Cover for a drone's battery housing, opened by hand at every battery change. Datum: the housing's rim, on the centreline, 143 mm ahead of the rear edge.

- Rim outline: 321 long, 236 wide, corner radii 25 at the rear and 58 in front. The housing's inner face lies 3.7 inside it.
- A 3 mm foam gasket on the rim is to be squeezed to 2 mm.
- Two sprung hooks, 26 wide, at x = 8. Their undersides are 6 above the rim and their tips 114 from the centreline. A finger frees them by pressing inward 2 mm.
- A parachute cap, 95 in diameter, at x = 110, stays in place when the cover is lifted.
- The battery's straps reach 1.4 above the rim.
- Rain, and air at 20 m/s.
- The housing is vented at the rear and drained through its floor.
- 100 a year.

The cover must come off with two fingers, keep rain out at the seam and pass over a fixed cap. It is printed in PA12: at 100 a year a mould for a dome with undercut sills and side windows would not pay.

The dome is 34 mm high and 1.2 mm thick. Its curved border sheds water and stiffens the thin skin. The top is flat over 260 x 193 mm, so some rain stays on it and it gives under a hand. At 20 m/s the air pulls on it with about 240 Pa (0.5 x 1.2 x 20²) and bows it by a few millimetres. It can do without ribs, as the straps lie 33 mm lower. A 1.6 mm flange presses on the gasket. Inside it a skirt reaches 6 mm down, 1 mm clear of the housing's wall, and its lower half tapers to lead it in.

On each side a sill ends 4 mm above the lower edge. With the gasket at 2 mm that puts it at 6 mm, just under the hook, which overlaps it by 2 mm. A 30 x 16 mm window above each sill lets a finger reach the hook. A raised bezel surrounds it. The opening for the cap is 97.4 mm, so 1.2 mm is free all round. Some rain enters there and by the windows; it runs down to the drains in the housing's floor.

The model, in CadQuery:

```python
"""Lid of the pod, which is the battery housing. z = 0 is the lid's lower edge, 2 mm above the housing's rim."""

import math
import cadquery as cq

POD_REAR = -143
POD_FRONT = 178
POD_W = 236
POD_REAR_R = 25
POD_FRONT_R = 58
POD_SEAM = 161
SKIRT = 4.7
RIM = 5.9
SKIRT_H = 6
GASKET_T, GASKET_SQUEEZE, LID_T = 3, 1, 1.2
LID_Z, LID_H, LID_INSETS = POD_SEAM + GASKET_T - GASKET_SQUEEZE, 34, (16, 26, 58)  # rear, side, front
CATCH_X, CATCH_Z, CATCH_WINDOW, BEZEL, BEZEL_H = 8, 167, (30, 16), (85, 22), 0.8
CHUTE_X = 110
CHUTE_D = 90
CHUTE_RIM = (0.7, 2)
CAP_ROOM = 0.6


def pod_plan(rear=0, side=None, front=None, z=0):
    """The pod's outline at z, drawn in by these amounts."""
    side, front = rear if side is None else side, rear if front is None else front
    x0, x1, y = POD_REAR + rear, POD_FRONT - front, POD_W / 2 - side
    r0, r1 = max(POD_REAR_R - rear, 5), POD_FRONT_R - side
    return (
        cq.Workplane("XY", origin=(0, 0, z))
        .moveTo(x0 + r0, -y)
        .lineTo(x1 - r1, -y)
        .tangentArcPoint((r1, r1))
        .lineTo(x1, y - r1)
        .tangentArcPoint((-r1, r1))
        .lineTo(x0 + r0, y)
        .tangentArcPoint((-r0, -r0))
        .lineTo(x0, -y + r0)
        .tangentArcPoint((r0, -r0))
        .close()
    )


def lid_skin(t):
    rows = [(1 - math.cos(math.radians(a)), math.sin(math.radians(a)) / math.sin(math.radians(80))) for a in range(0, 81, 10)]
    plans = [pod_plan(*[t + (a - t) * f for a in LID_INSETS], z=(LID_H - t) * g) for f, g in rows]
    return cq.Workplane(obj=cq.Solid.makeLoft([plan.val() for plan in plans]))


def catch_bar(size, r):
    """A rounded bar across the whole pod, centred on the catch windows."""
    return (
        cq.Workplane("XZ")
        .center(CATCH_X, low + CATCH_WINDOW[1] / 2)
        .rect(*size)
        .extrude(POD_W, both=True)
        .edges("|Y")
        .fillet(r)
    )


CAP_BORE = CHUTE_D + 2 * (CHUTE_RIM[0] + CAP_ROOM)
CAP_D = CAP_BORE + 2 * LID_T

low, edge = CATCH_Z - LID_Z, POD_W / 2
bezels = catch_bar(BEZEL, 5).intersect(lid_skin(-BEZEL_H))

lead_in = cq.Solid.makeLoft(
    [
        pod_plan(SKIRT, z=-SKIRT_H / 2).val(),
        pod_plan(SKIRT + SKIRT_H / 2 * math.tan(math.radians(8)), z=-SKIRT_H).val(),
    ],
    True,
)
skirt = (
    pod_plan(SKIRT, z=-SKIRT_H / 2)
    .extrude(SKIRT_H / 2)
    .union(cq.Workplane(obj=lead_in))
    .cut(pod_plan(RIM, z=-SKIRT_H).extrude(SKIRT_H))
)
band = pod_plan(0.6).extrude(1.6).cut(pod_plan(RIM).extrude(1.6))

sill_y = edge - (RIM + 0.8) / 2
sills = (
    cq.Workplane("XY", origin=(0, 0, 1))
    .pushPoints([(CATCH_X, -sill_y), (CATCH_X, sill_y)])
    .box(CATCH_WINDOW[0] + 8, RIM - 0.8, low - 1, centered=(True, True, False))
)
chute = cq.Workplane("XY", origin=(CHUTE_X, 0, 3)).circle((CAP_D + 2.4) / 2).extrude(LID_H)

lid = (
    lid_skin(0)
    .union(bezels)
    .cut(lid_skin(LID_T))
    .union(band)
    .union(skirt)
    .union(sills)
    .cut(catch_bar(CATCH_WINDOW, 1.5))
    .cut(chute)
)

result = lid
```
